This part ends the vertical ram of a measuring machine. It holds the probe, and the operator leads the whole machine by it, with up to 50 N. Datum: ram axis, ram's lower face z 0.

The ram is a hollow square with cut corners, 78 mm over its faces and 86 mm over the corners. Its opening is 64 mm across the corners. Four M4 threads, 12 mm deep, lie 37.5 mm out on the x and y axes, towards the corners. The probe head has a 14 x 30 mm shank with a catch groove, its flanks at 45°, 7 mm from its mounting face; with its gear it weighs up to 1 kg and must not fall when released. Also to be carried: a finger rest with an M5 stud in front, a button box with two M3 screws 32 mm apart behind, and an M8 x 1 probe socket. Their leads go up into the ram. It is handled all day; 300 a year.

Bore, neck and spigot share one axis, so the holder is turned from 6061 and then milled. A 90 mm bar just covers the ram's outline, which is 89.4 mm over its points.

The flange repeats that outline and is 28 mm thick. Counterbores 8 mm deep hide the M4 heads and leave 20 mm of grip. A 63.4 mm spigot guides it into the ram's opening, with 0.3 mm all round. The M4 screws, with 0.25 mm round them, limit how far it can sit off the axis; the probe's calibration takes that up. Below, a 44 mm neck gives the hand its hold, 71 mm from the ram to the probe's face.

The 14 mm bore is reamed. An M5 thread at z -45 takes a clamping lever. An M6 thread at z -64 takes a spring plunger, whose ball meets the shank's groove and keeps the probe from falling when the lever is loosened. The plunger must press with 15 N or more: the groove's 45° flanks turn its force into about as much lift, and 1 kg weighs 10 N. Light M6 plungers give less.

A flat in front seats the finger rest. The button leads run down an 8 mm passage that opens as a groove in the back of the neck. Tumbling takes off sharp edges, and hard anodising resists daily handling. The bore and the threads are plugged for it: the coat would close the bore by about 0.04 mm, and the shank would bind.

The model, in CadQuery:

```python
"""Probe holder."""

from math import radians, sqrt, tan
import cadquery as cq

SIDES = (-1, 1)
PITCH = {3: 0.5, 5: 0.8}
CLEARANCE = {4: 4.5}
POINT = 59  # half the angle of a drill's point

RAM_FLATS = 78
RAM_CORNERS = 86
RAM_SCREW_R = 37.5


def octagon(flats, across, deep=None):
    """A square on its corner, cut to a width and a depth; the right half comes first, from the front."""
    reach, x, y = flats / sqrt(2), across / 2, (deep or across) / 2
    half = [(reach - y, -y), (x, x - reach), (x, reach - x), (reach - y, y)]
    return half + [(-u, -v) for u, v in half]


HOLDER_H = 28
HOLDER_L = 71
NECK_D = 44
SHANK_D = 14
SPIGOT_D, SPIGOT_H = 63.4, 3
FINGER_D, FINGER_SEAT = 22, (0, -19, -44)
LEVER_Z, PLUNGER_Z = -45, -64
SOCKET_AT = (-26.5, 8, -HOLDER_H)
BUTTONS_Z = -50  # the middle of the button board
BUTTON_WAY = (-10, 18)


def drill(at, along, d, depth):
    """A drilled hole with a pointed end, open 1 mm before its mouth."""
    at, along = cq.Vector(at), cq.Vector(along)
    shank = cq.Solid.makeCylinder(d / 2, depth + 1, at - along, along)
    point = cq.Solid.makeCone(d / 2, 0, d / 2 / tan(radians(POINT)), at + along * depth, along)
    return cq.Workplane(obj=shank).union(cq.Workplane(obj=point))


def tap(at, along, d, depth, pitch=None):
    """A tapped hole, drilled three pitches deeper than its thread."""
    pitch = pitch or PITCH[d]
    start, way = cq.Vector(at), cq.Vector(along)
    thread = cq.Solid.makeCylinder(d / 2, depth + 1, start - way, way)
    return drill(at, along, d - pitch, depth + 3 * pitch).union(cq.Workplane(obj=thread))


# flange, screwed onto the ram from below
flange = (
    cq.Workplane("XY")
    .polyline(octagon(RAM_FLATS, RAM_CORNERS))
    .close()
    .extrude(-HOLDER_H)
    .faces("<Z")
    .workplane(origin=(0, 0, 0))
    .polarArray(RAM_SCREW_R, 0, 360, 4)
    .cboreHole(CLEARANCE[4], 8, 8)
)

spigot = cq.Workplane("XY").circle(SPIGOT_D / 2).extrude(SPIGOT_H).faces(">Z").edges().chamfer(0.5)
neck = cq.Workplane("XY").circle(NECK_D / 2).extrude(-HOLDER_L).faces("<Z").edges().chamfer(1)

holder = flange.union(spigot).union(neck)

# takes the probe head's 14 mm shank
holder = holder.cut(
    cq.Workplane("XY", origin=(0, 0, -HOLDER_L - 1)).circle(SHANK_D / 2).extrude(HOLDER_L + SPIGOT_H + 2)
)

# finger seat and its screw
holder = holder.cut(cq.Workplane("XZ", origin=FINGER_SEAT).circle((FINGER_D + 1) / 2).extrude(4))
holder = holder.cut(tap(FINGER_SEAT, (0, 1, 0), 5, 7.5))

# lever and plunger holes, from the side into the bore
for z, d in ((LEVER_Z, 5), (PLUNGER_Z, 6)):
    holder = holder.cut(cq.Workplane("YZ", origin=(0, 0, z)).circle(d / 2).extrude(NECK_D / 2 + 1))

# socket hole, with a way through to the top
holder = holder.cut(tap(SOCKET_AT, (0, 0, 1), 8, 10, pitch=1))
holder = holder.cut(cq.Workplane("XY", origin=SOCKET_AT).circle(3).extrude(HOLDER_H + SPIGOT_H + 1))

# button box screws and the way for the buttons' wires
for s in SIDES:
    holder = holder.cut(tap((0, NECK_D / 2, BUTTONS_Z + 16 * s), (0, -1, 0), 3, 10))
holder = holder.cut(drill((*BUTTON_WAY, SPIGOT_H), (0, 0, -1), 8, 7 - BUTTONS_Z))

result = holder
```
